This is the frame of a 4.5 kg welding head on a robot. Positions are forward, left and up, in mm, from the centre of the robot adapter's face, a 72 square with M4 at (±31, ±22) and 4 mm pins at (−10, ±30). The laser beam runs vertically 42 forward. Round it two glass holders spin at 1,000 rpm, one above and one below the middle, each in a 50 x 6 bearing from 5 to 11 and a 55 x 6 one from 43 to 49. End plates at ±62 up have M3 at 8 and 55 forward, ±36 left, and 3 mm pins at 28, ±36; each carries a motor 12.6 behind the face, whose belt runs at 56. Hoses and a cable arrive through the adapter's middle and leave sideways, with an earth lug on M4. Side plates take M3 at 48.4 forward, ±38 up, and on the right at 23, ±32. Yearly: 150.

Every part of the optical path hangs on this block, so it is one piece, milled from solid 6061 rather than built up from plates.

Each holder's two bearing seats are bored from the same end in one go. The bores widen outward, 46, 50, 52 and 55 mm, so both bearings go in from that end and share one axis. Two M4 screw heads hold the outer one down.

The motors sit behind the adapter's face, so the top and bottom run back 35 mm as ears, 42 wide. They leave 80 mm between them for the adapter. A room 13 mm deep under each end plate takes the belt.

A slot across the rear, 14 deep and 30 high, turns the hoses and cable out to the sides. The earth lug's thread is in its floor. The block is 82 mm wide, with its front corners cut off by 22 mm. Fits and joint faces stay bare of anodising.

The part in CadQuery (millimetres):

```python
"""Head body. x is forward, y left and z up; the centre of the adapter's face lies at (158, 0, 0)."""

import math
import cadquery as cq


def grid(us, vs):
    return [(u, v) for u in us for v in vs]


BEAM_X = 200
SEAT_FIT = 0.008
DOWEL_LENGTH, DOWEL_LEAD, REAM_STOCK, REAM_ROOM = {3: 10, 4: 10}, 0.3, 0.2, 0.6  # round dowels are ISO 2338 m6
PITCH = {3: 0.5, 4: 0.7}
CLEAR = {4: 4.5}
BEARINGS = {"6708": (40, 50, 6), "6709": (45, 55, 6)}
BORES = {name: round(sizes[1] - SEAT_FIT, 3) for name, sizes in BEARINGS.items()}
HEAD_REAR = 158
HEAD_FRONT = 239
HEAD_CORNER = 22
HEAD_Y = 41
HEAD_Z = 62
EAR_X = 123
EAR_Y = 21
EAR_Z = 40
HEAD_SEAT = 182.5
HEAD_BOLTS = grid((-31, 31), (-22, 22))
ADAPTER_DOWELS = grid((-30, 30), [-10])  # (z, y); off the middle, so the head fits one way only
SCAN_MOTOR = (BEAM_X - 54.6, 0)  # the centre distance of the scan belt
HEAD_PLAN = [(HEAD_REAR, -HEAD_Y), (HEAD_FRONT - HEAD_CORNER, -HEAD_Y), (HEAD_FRONT, HEAD_CORNER - HEAD_Y), (HEAD_FRONT, HEAD_Y - HEAD_CORNER), (HEAD_FRONT - HEAD_CORNER, HEAD_Y), (HEAD_REAR, HEAD_Y)]
END_PLAN = [(EAR_X, -EAR_Y), (HEAD_REAR, -EAR_Y), *HEAD_PLAN, (HEAD_REAR, EAR_Y), (EAR_X, EAR_Y)]
END_SCREWS = grid((166, 213), (-36, 36))
END_DOWELS, RACE_SCREWS = grid([186], (-36, 36)), [(BEAM_X - 30.5, 0), (BEAM_X + 30.5, 0)]  # two screw heads hold each outer bearing down; the holder is caught in it between a shoulder and a snap ring
OUTER_RACE_Z = 43
INNER_RACE_Z = 5
RACE_T = 6
BELT_ROOM = [(SCAN_MOTOR[0] - 14, -13), (BEAM_X + 35, -38), (BEAM_X + 35, 38), (SCAN_MOTOR[0] - 14, 13)]
SHIELD_R, SHIELD_LEG, BRACKET_X = 1.5, 16, 176
SHIELD_SET = SHIELD_R * math.tan(math.radians(22.5))
SHIELD_X = HEAD_FRONT - HEAD_CORNER - SHIELD_SET - SHIELD_LEG
SHIELD_SCREWS, BRACKET_SCREWS = grid([SHIELD_X + 6], (-38, 38)), grid([BRACKET_X + 5], (-32, 32))
SLOT_X = HEAD_REAR + 14
SLOT_Z = 15
HEAD_EARTH = (-10.5, -21.5)  # (z, y); the head cable's earth goes from the junction box to a lug on the slot's bare floor


def tip(d):
    """The height of a 140 degree drill point."""
    return d / 2 * math.tan(math.radians(20))


def turned(face, points, profile):
    """A turned tool at each point of a face, from its profile as (radius, height over the face)."""
    tool = cq.Workplane("XZ").polyline(profile).close().revolve(360, (0, 0, 0), (0, 1, 0)).val()
    return face.pushPoints(points).eachpoint(lambda place: tool.moved(place), True)


def reamed(face, points, d, depth):
    """H7 holes for dowels, with a lead-in."""
    core, floor = d - REAM_STOCK, -depth - REAM_ROOM
    return turned(face, points, [
        (0, floor - tip(core)), (core / 2, floor), (core / 2, -depth), (d / 2, -depth),
        (d / 2, -DOWEL_LEAD), (d / 2 + DOWEL_LEAD + 0.2, 0.2), (0, 0.2),
    ])


def tapped(face, points, m, depth):
    """Threads, drawn at the major diameter; a blind one is drilled three pitches deeper."""
    core, floor = m - PITCH[m], -depth - 3 * PITCH[m]
    return turned(face, points, [
        (0, floor - tip(core)), (core / 2, floor), (core / 2, -depth), (m / 2, -depth), (m / 2, 0.2), (0, 0.2),
    ])


body = (
    cq.Workplane("XY", origin=(0, 0, -HEAD_Z))
    .polyline(END_PLAN).close().extrude(2 * HEAD_Z)
    .edges("|Z and <X").fillet(4)
    .edges(cq.selectors.BoxSelector((HEAD_REAR - 1, -EAR_Y - 1, -1), (HEAD_REAR + 1, EAR_Y + 1, 1))).fillet(9)
    .edges(cq.selectors.BoxSelector((HEAD_FRONT - HEAD_CORNER - 1, -HEAD_Y - 1, -1), (HEAD_FRONT + 1, HEAD_Y + 1, 1))).fillet(2)
)

# the room between the ears, and the slot in the rear face
body = body.cut(
    cq.Workplane("YZ", origin=(HEAD_REAR, 0, 0)).rect(2 * HEAD_Y + 2, 2 * EAR_Z).extrude(EAR_X - HEAD_REAR - 0.5)
).cut(
    cq.Workplane("YZ", origin=(SLOT_X, 0, 0)).rect(2 * HEAD_Y + 2, 2 * SLOT_Z).extrude(HEAD_REAR - SLOT_X - 0.5)
)

# both ends: belt room, bearing seats, screws and dowels
floor_z = OUTER_RACE_Z + RACE_T
inner_z = INNER_RACE_Z + RACE_T
outer_r, inner_r = BORES["6709"] / 2, BORES["6708"] / 2
belt_room = (
    cq.Workplane("XY", origin=(0, 0, floor_z))
    .polyline(BELT_ROOM).close().extrude(HEAD_Z - floor_z + 0.5)
    .edges("|Z and <X").fillet(10)
    .edges("|Z and >X").fillet(28)
)
bore = (
    cq.Workplane("XZ", origin=(BEAM_X, 0, 0))
    .polyline([
        (0, -1), (23, -1), (23, INNER_RACE_Z - 0.5),
        (inner_r, INNER_RACE_Z - 0.5), (inner_r, inner_z - 0.5), (inner_r + 0.5, inner_z),
        (26, inner_z), (26, OUTER_RACE_Z),
        (outer_r, OUTER_RACE_Z), (outer_r, floor_z - 0.3), (outer_r + 0.5, floor_z + 0.2), (0, floor_z + 0.2),
    ])
    .close().revolve(360, (0, 0, 0), (0, 1, 0))
)
end_face = cq.Workplane("XY", origin=(0, 0, HEAD_Z))
for tool in (
    belt_room,
    bore,
    tapped(cq.Workplane("XY", origin=(0, 0, floor_z)), RACE_SCREWS, 4, 8),
    reamed(end_face, END_DOWELS, 3, DOWEL_LENGTH[3] / 2),
    tapped(end_face, END_SCREWS, 3, 8),
):
    body = body.cut(tool).cut(tool.mirror("XY"))

# the adapter's dowels and the earth screw
body = body.cut(reamed(cq.Workplane("ZY", origin=(HEAD_REAR, 0, 0)), ADAPTER_DOWELS, 4, DOWEL_LENGTH[4] / 2 + 1))
body = body.cut(tapped(cq.Workplane("ZY", origin=(SLOT_X, 0, 0)), [HEAD_EARTH], 4, 6.5))

# the head's bolts, from the front
body = (
    body.copyWorkplane(cq.Workplane("YZ", origin=(HEAD_FRONT, 0, 0)))
    .pushPoints(HEAD_BOLTS)
    .cboreHole(CLEAR[4], 7.5, HEAD_FRONT - HEAD_SEAT)
)

# a recess in each side of the ears
for s in (1, -1):
    body = body.cut(
        cq.Workplane("XZ", origin=(EAR_X + 16, s * (EAR_Y - 1.5), 0))
        .pushPoints([(0, -EAR_Z - 5), (0, EAR_Z + 5)])
        .rect(20, 6).extrude(-s * 2)
        .edges("|Y").fillet(2.9)
    )

# shield and bracket screws
body = body.cut(tapped(cq.Workplane("ZX", origin=(0, HEAD_Y, 0)), [(z, x) for x, z in SHIELD_SCREWS], 3, 7))
body = body.cut(tapped(cq.Workplane("XZ", origin=(0, -HEAD_Y, 0)), SHIELD_SCREWS + BRACKET_SCREWS, 3, 7))

result = body
```
